A 4 mm sheet plate that carries two driven wheels must be clamped against the face of a round hub, and this part does the clamping. The hub's face is 39 mm across. From its centre a 17.9 mm spigot stands out 10 mm, through the plate and this part. Two M4 screws with 9 mm washers go into the hub, 15.5 mm above and below the centre.

A bearing bush with a 20 mm flange is pressed into the spigot, and the flange must lie flat against the spigot's end without being lifted off it. The wheels try to tip the plate off the hub with up to 5.3 N m, which pulls on the lower screw. It is in full view on an outdoor rover, and four are needed a year.

The spigot leaves 10 − 4 = 6 mm beyond the plate, and the cap is 5.5 mm thick. At 6 mm its face would end level with the spigot, but only at nominal sizes, and the bush's flange is wider than the spigot. With the sheet 0.15 mm and the cap 0.1 mm too thick and the spigot 0.2 mm short, a 6 mm cap would stand 0.45 mm proud and lift the flange off. At those same limits the 5.5 mm cap stays 0.05 mm below the spigot's end.

It is a plain rectangle, 24 x 41 mm, milled from 6061-T6 in two set-ups and anodised dark for weather and looks. The length puts 0.5 mm of metal beyond each washer. The width leaves 2.9 mm beside the 18.2 mm bore, which clears the spigot so that the cap presses on the plate alone. The screws pass through 4.5 mm holes.

The load is small. The plate tips about the hub's upper edge, 19.5 + 15.5 = 35 mm from the lower screw, so 5.3 N m pulls with 150 N.

CAD program (CadQuery, mm):

```python
"""Bogie cap."""

import cadquery as cq

CLEAR = {2: 2.4, 3: 3.4, 4: 4.5, 5: 5.5, 6: 6.6, 8: 8.5}
CAP_W, CAP_H, CAP_T, CAP_SCREW_R = 24, 41, 5.5, 15.5  # its face stays below the spigot's end, clear of the bush's flange
SPIGOT_D = 18
CAP_BORE = SPIGOT_D + 0.2

result = (
    cq.Workplane("XY")
    .rect(CAP_W, CAP_H)
    .circle(CAP_BORE / 2)
    .pushPoints([(0, CAP_SCREW_R), (0, -CAP_SCREW_R)])
    .circle(CLEAR[4] / 2)
    .extrude(CAP_T)
)
```
